- End stop on the vertical tool shaft of a robot arm, one near each end. 2,400 a year.
- Shaft: Ø20 h7, hollow. A 2 mm wire ring, Ø22 outside, sits in a shaft groove 2.5 mm inside the collar's outer end face.
- On the inner end face: a glued rubber washer, Ø28 × 3, which lands on a fixed rubber pad of Ø36.
- The upper collar sinks into a Ø46 well in a plastic cover and must not touch it.
- Worst case: a 6.7 kg load falls through the whole stroke, 13.8 J, with a peak estimated at 6 kN.
- It has to come off with a hex key, so that the shaft can be drawn out.
- Dry indoor air, handled with bare hands.

Clamping alone will not hold 6 kN. An M4 screw at 5 kN, working over the collar's far side as a hinge, gives about 5 × 2 × 2 × 0.15 = 3 kN of grip. So the wire ring takes the blow: a recess Ø22.2 and 3.5 mm deep drops over it, and its shoulder bears on the wire. The clamp only keeps the collar there.

I turn it from C45 bar, Ø38 × 11, and nickel plate it against sweat. Ø38 covers the pad and leaves 4 mm all round in the well.

A 1.5 mm slit opens one side. The M4 screw crosses it 14 mm from the axis, with its head sunk until only a corner stands 1 mm outside the outline, 3 mm short of the well. The thread beyond the slit is over 9 mm long. For removal the collar is loosened and drawn back, and the ring is then free to come out.

The model, in FreeCAD:

```python
"""Stop collar."""

import math
import FreeCAD as App
import Part
from FreeCAD import Vector

CLEAR = {3: 3.4, 4: 4.5, 5: 5.5, 6: 6.6, 8: 9}
LEAD_IN = 0.5
QUILL_D = 20
COLLAR_D = 38
COLLAR = 11
COLLAR_SLIT = 1.5
COLLAR_SCREW_X = 14
COLLAR_SEAT = 6
COLLAR_SINK_D = 8
RING_WIRE = 2
RING_AT = 2.5
RING_SINK_D = 22.2
RING_SINK = RING_AT + RING_WIRE / 2


def bore(d, mouth, floor):
    """A bore with its lead-in."""
    lead_end = mouth + math.copysign(LEAD_IN, floor - mouth)
    return turned([(0, floor), (d / 2, floor), (d / 2, lead_end), (d / 2 + LEAD_IN, mouth), (0, mouth)])


def turned(profile):
    """Revolves a closed list of (radius, z) about z."""
    points = [Vector(x, 0, z) for x, z in profile]
    face = Part.Face(Part.makePolygon(points + points[:1]))
    solid = face.revolve(Vector(0, 0, 0), Vector(0, 0, 1), 360)
    if solid.Volume < 0:
        solid.reverse()
    return solid


r, c, screw = COLLAR_D / 2, LEAD_IN, Vector(COLLAR_SCREW_X, 0, COLLAR / 2)
toward_head, toward_thread = Vector(0, -1, 0), Vector(0, 1, 0)

p = turned([(0, 0), (r - c, 0), (r, c), (r, COLLAR - c), (r - c, COLLAR), (0, COLLAR)])
p = p.cut(bore(QUILL_D, COLLAR, 0))
p = p.cut(Part.makeCylinder(RING_SINK_D / 2, RING_SINK))
p = p.cut(Part.makeBox(r, COLLAR_SLIT, COLLAR, Vector(1, -COLLAR_SLIT / 2, 0)))
p = p.cut(Part.makeCylinder(COLLAR_SINK_D / 2, r - COLLAR_SEAT, screw + toward_head * COLLAR_SEAT, toward_head))
p = p.cut(Part.makeCylinder(CLEAR[4] / 2, r, screw, toward_head))
p = p.cut(Part.makeCylinder(4 / 2, r, screw, toward_thread))

result = p.removeSplitter()
Part.show(result)
```
